Clamps squeeze a transformer's upper yokes only at their ends. Six bands hold the long stretches between.

What each band goes round:
- Two insulating boards, 140 high, their outer faces 328 apart, with the pair of yokes between them. The boards' edges have a 4 mm radius.

What limits it:
- Beside each board it passes through a slot 40 wide and 6 deep, between packing and frame.
- The yokes' full flux passes through the loop: 11 V round any closed turn.

It must press the yokes together with 3 kN, and hold that for the product's life at class F temperatures. 1,800 a year.

Any metal loop here would be a shorted turn with 11 V driving it. The band is therefore resin-rich glass tape, wound under tension in place and then cured. It needs no buckle and fits the boards exactly.

The 3 kN squeeze is shared by the runs over and under the yokes, 1.5 kN each. A band 30 wide and 1 thick has 30 mm², so the tape sees 50 MPa, modest for glass.

In the 40 × 6 slot this leaves 5 on each side and 5 in depth, so the frame, which is fitted later, stays clear of it.

The inside measures 140 × 328 with 4 mm corners, which lie on the boards' rounded edges, and the outside corners are 5.

CAD program (build123d, mm):

```python
"""Upper yoke band."""

from build123d import *

CLAMP_Y = 170
TIE_T = 6
STACK_T = 137
CORE_DUCT = 30
CORE_Y = CORE_DUCT / 2 + STACK_T
UPPER_LINER_H = 140
LINER_T = CLAMP_Y - TIE_T - CORE_Y
BAND_W = 30
BAND_T = 1
BAND_R = 4
width = UPPER_LINER_H
depth = 2 * (CORE_Y + LINER_T)

with BuildPart() as band:
    with BuildSketch():
        RectangleRounded(width + 2 * BAND_T, depth + 2 * BAND_T, BAND_R + BAND_T)
        RectangleRounded(width, depth, BAND_R, mode=Mode.SUBTRACT)
    extrude(amount=BAND_W / 2, both=True)

result = band.part
```
